Design the horizontal bar of a painted lattice that fills a screen panel's opening, 323 mm wide. Measured from the bar's middle, it crosses five upright bars, each 13 mm wide, at 0, ±56 and ±112 mm, and at each end a border strip that covers 161.5 to 168.5 mm; the border is glued into the frame. The lattice is 5 mm thick, flush on both faces at every crossing, and a translucent sheet is glued to its back. The worst load is a 27 N push on the middle crossing, which the uprights partly spread to neighbouring bars. With 52 in each screen, 1,040,000 are needed a year at very low cost.

A million bars a year must cost almost nothing apiece, so this is planed pine strip, 13 × 5 mm, sawn to 337 with the grain along it. The bars are notched side by side in bundles on a router, which is why all notches are in one face and equally wide.

There are seven notches, 56 mm apart and 13.2 mm wide, which leaves 0.2 mm for a 13 mm upright. The outer two run out at the ends and take the border strips.

The bar spans the short way and carries the push, so its notches are only 2 mm deep and the uprights give up the other 3. The 13 × 3 mm left has a section modulus of 19.5 mm³. Taking all 27 N alone, it would see 27 × 323 / 4 / 19.5 = 112 MPa, more than the 85 or so that pine bears. It therefore relies on the uprights to share the load, and a push test on a glued lattice must confirm that.

The part in CadQuery (millimetres):

```python
"""Cross bar."""

import cadquery as cq

COLUMNS = 6
CELL_W = 43
BAR = 13
LATTICE_T = 5
CROSS_NOTCH, LAP_PLAY = 2, 0.2  # the cross bars span the short way and carry, so their notches are the shallower
BORDER = 7  # the strips round the lattice, inside the groove
width = BAR
cell = CELL_W
cells = COLUMNS
notch = CROSS_NOTCH

strip = (
    cq.Workplane("XY")
    .box(cells * (cell + BAR) - BAR + 2 * BORDER, width, LATTICE_T)
    .faces(">Z")
    .workplane(origin=(0, 0, 0))
    .rarray(cell + BAR, 1, cells + 1, 1)
    .rect(BAR + LAP_PLAY, width)
    .cutBlind(-notch)
)

result = strip
```
